Design the cloth end of a powered glove finger, which takes the fingertip along as the drive curls and opens it. Measure from the last hinge line, which lies in the outer face of the cloth on the finger's back. The fingertip reaches 20 mm past it, and the finger is about 22 wide and 16 deep. A drive strip is sewn along the back, with thick pads centred about 12.5 mm before and after the hinge. Between them it bends on a 5 mm radius at its underside. The hinge rests at 30° and moves from 0 to 36°. A tape on the palm side pulls rearward with up to 5 N when the finger is straight. It's worn on bare skin, and 60,000 are needed a year.

The fingertip needs a pocket, and the segment behind it needs a band, while the hinge between must stay free. One blank of 1.5 mm neoprene does both. It is die-cut flat and folded.

A back strip 15.6 mm wide joins band and pocket across the hinge and follows the drive strip's 5 mm radius. At the front, two wings turn down as sides, and a leaf folds over the fingertip and back under it. The seams run along the pocket's edges, so the pad of the finger lies on plain cloth.

The nose has an outer radius of 8.5 mm, and the palm side rises about 22° toward it. Inside, the pocket reaches 20 mm past the hinge. Band and pocket are shorter at the palm than at the back, which leaves a wedge for the curl. A wedge cut for the 30° rest is too small: its palm edges meet at about 31°, and at 36° they would overlap by about 1.7 mm, which crowds the hinge and can pinch skin. So the wedge is cut for the full 36°. At the palm each facing edge stands 7.1 mm back from the hinge, 1.5 mm more than in the smaller wedge, and about 1.2 mm stays open between them at full curl. The band's rear edge is cut alike, which leaves the band 10.7 mm long at the palm.

The part in build123d (millimetres):

```python
"""Stall tip. The origin is the middle of the band's back, on the cloth's inner face; Y runs to the fingertip, Z out of the finger's back. The hinge line lies at y = 12.5, z = 1.5."""

import math
from build123d import *

SUBTRACT = Mode.SUBTRACT
PITCH = 25
WEB_R = 5
BENT = 30
MOST = 36  # the hinge's full curl
CLOTH_T = 1.5
STALL_W = 26
STALL_H = 20
STALL_R = 5
SEAM = 0.2
SEAM_RIDGE = 0.8
TIP_R = 8.5
MEDIUM_TIP = 20


def cos(angle):
    return math.cos(math.radians(angle))


def tan(angle):
    return math.tan(math.radians(angle))


def point(place, x=0, y=0, z=0):
    return (place * Pos(x, y, z)).position


def way(place, x=0, y=0, z=0):
    return point(place, x, y, z) - place.position


def rod(start, along, d, length):
    return Solid.make_cylinder(d / 2, length, Plane(start, z_dir=along))


def allowance(angle, radius, t):
    return math.radians(abs(angle)) * (radius + t / 2)


def rolled(angle, radius, t, share=1):
    centre = t + radius if angle > 0 else -radius
    return Pos(0, 0, centre) * Rot(0, -angle * share, 0) * Pos(0, 0, -centre)


def flats(chain, t):
    """Where the flats of a pattern lie. A bend: (frame of the line where it starts, X across it; angle, + is up; inner radius)."""
    places = [Location()]
    for line, angle, radius in chain:
        places.append(places[-1] * line * rolled(angle, radius, t) * Pos(-allowance(angle, radius, t), 0, 0) * line.inverse())
    return places


def parallel(line, t, *rows):
    """Bends side by side, each (flat before it, angle, inner radius), and how far from the line each starts and ends."""
    chain, marks = [], [0]
    for flat, angle, radius in rows:
        chain.append((line * Pos(marks[-1] + flat, 0, 0), angle, radius))
        marks += [marks[-1] + flat, marks[-1] + flat + allowance(angle, radius, t)]
    return chain, marks[1:]


def draped(outline, chains, t):
    """A flat pattern, corners (x, y, radius), rolled round its bends."""
    with BuildSketch() as pattern:
        Polygon(*[corner[:2] for corner in outline], align=None)
        for x, y, r in outline:
            if r:
                fillet(pattern.vertices().sort_by_distance((x, y, 0))[0], r)
    whole = pattern.sketch.face()
    beyond = lambda face, line, x, side: face.split(Plane(point(line, x), z_dir=way(line, side))).face()
    with BuildPart() as cloth:
        base = whole
        for chain in chains:
            base = beyond(base, chain[0][0], 0, -1)
        add(Solid.extrude(base, (0, 0, t)))
        for chain in chains:
            rest, places = whole, flats(chain, t)
            for k, (line, angle, radius) in enumerate(chain):
                length, steps, ribs = allowance(angle, radius, t), max(4, round(abs(angle) / 12)), []
                for step in range(steps + 1):
                    cut = rest.intersect(line * Edge.make_line((length * step / steps, -500), (length * step / steps, 500)))
                    ends = [point(line.inverse(), *v).Y for edge in cut.edges() for v in edge.vertices()]
                    corners = [(0, min(ends), 0), (0, max(ends), 0), (0, max(ends), t), (0, min(ends), t)]
                    ribs.append(places[k] * line * rolled(angle, radius, t, step / steps) * Wire.make_polygon(corners))
                add(Solid.make_loft(ribs))
                rest = beyond(rest, line, length, 1)
                flat = beyond(rest, chain[k + 1][0], 0, -1) if k + 1 < len(chain) else rest
                add(places[k + 1] * Solid.extrude(flat, (0, 0, t)))
    return cloth.part


def arm(pattern):
    return Location(), [], pattern


def mirrored(half):
    return [*half, *[(-x, y, r) for x, y, r in half[::-1]]]


PALM_X, BACK_X, CORNER = STALL_W / 2 - STALL_R, STALL_W / 2 - CLOTH_T - SEAM, (-90, STALL_R - CLOTH_T)
SHOULDER_X = PALM_X + allowance(*CORNER, CLOTH_T)
WINGS = [parallel(Rot(0, 0, turn) * Pos(PALM_X, 0), CLOTH_T, (0, *CORNER))[0] for turn in (0, 180)]


def mitre(depth):
    """Half a band's length so far under its back; the wedges between the bands close as the finger curls, and at the palm 1.2 stays open at full curl."""
    return PITCH / 2 - (max(depth, STALL_R) + 2) * tan(MOST / 2)


def band_pattern(mouth=False):
    """From the back round the finger to the seam on the other shoulder. With mouth its rear edge would be square; here both edges are mitred."""
    wall, low = STALL_H - 2 * STALL_R, STALL_H - STALL_R
    chain, at = parallel(Pos(PALM_X, 0), CLOTH_T, (0, *CORNER), (wall, *CORNER), (2 * PALM_X, *CORNER))
    depths = [(-PALM_X - BACK_X, 0), *zip(at[1:], (STALL_R, low, STALL_H, STALL_H, low)), (at[5] + wall, STALL_R), (at[5] + low + SEAM_RIDGE, 0)]
    rear = [(PALM_X + x, -mitre(depth), 0) for x, depth in ((depths[0], depths[-1]) if mouth else depths)]
    return rear + [(PALM_X + x, mitre(depth), 0) for x, depth in depths[::-1]], [chain], CLOTH_T


def tip_shape(tip):
    """The middle of a stall's round nose; the rise of its palm side toward it, and that side's length."""
    nose = tip + CLOTH_T - TIP_R - PITCH / 2
    run, drop = nose + mitre(STALL_H), STALL_H - TIP_R
    return nose, math.degrees(math.atan2(drop, run) - math.asin(TIP_R / math.hypot(run, drop))), math.sqrt(run ** 2 + drop ** 2 - TIP_R ** 2)


def tip_patterns(tip):
    """Two wings turn down as the sides, and a leaf folds over the fingertip and back under it; they are overlocked along both edges."""
    t, rim, side, (nose, rise, palm) = CLOTH_T, TIP_R + SEAM_RIDGE, SHOULDER_X - STALL_R, tip_shape(tip)
    over, at = parallel(Pos(0, nose) * Rot(0, 0, 90), t, (0, rise - 180, TIP_R - t))
    wing = [(SHOULDER_X, -mitre(0), 0), (side + STALL_H + SEAM_RIDGE / cos(rise), -mitre(STALL_H), 0), (side + TIP_R + rim * tan(45 - rise / 2), nose + rim, rim),
            (SHOULDER_X + SEAM, nose + rim, 0), (SHOULDER_X + SEAM, nose - SEAM, 0)]
    leaf = [(PALM_X - SEAM, nose - 1, 0), (PALM_X - SEAM, nose + 0.5, 0), (BACK_X, nose + at[1] / 3, 0), (BACK_X, nose + at[1] + palm, 0)]
    return [(mirrored(wing), WINGS, t), (mirrored(leaf), [over], t)]


def spanning(rear, bend, front):
    """The arms of a blank over two steps; its back runs on across their hinge, on the strip's radius."""
    reach = PITCH / 2 - WEB_R * tan(bend / 2)
    fold, at = parallel(Pos(0, reach) * Rot(0, 0, 90), CLOTH_T, (0, -bend, WEB_R - CLOTH_T))
    long = 2 * reach + at[1]
    back = mirrored([(PALM_X - SEAM, y, 0) for y in (mitre(0) - 1, long - mitre(0) + 1)])
    return [arm(rear), arm((back, [fold], CLOTH_T)), *[(Pos(0, long), fold, pattern) for pattern in front]]


def stall_tip_arms(tip):
    return spanning(band_pattern(), BENT, tip_patterns(tip))


arms = stall_tip_arms(MEDIUM_TIP)
holes = ()

with BuildPart() as cloth:
    for place, carriers, (outline, chains, t) in arms:
        add(flats(carriers, t)[-1] * place * draped(outline, chains, t))
    for x, y, d in holes:
        add(rod((x, y, 0), (0, 0, 1), d, t), mode=SUBTRACT)

result = cloth.part
```
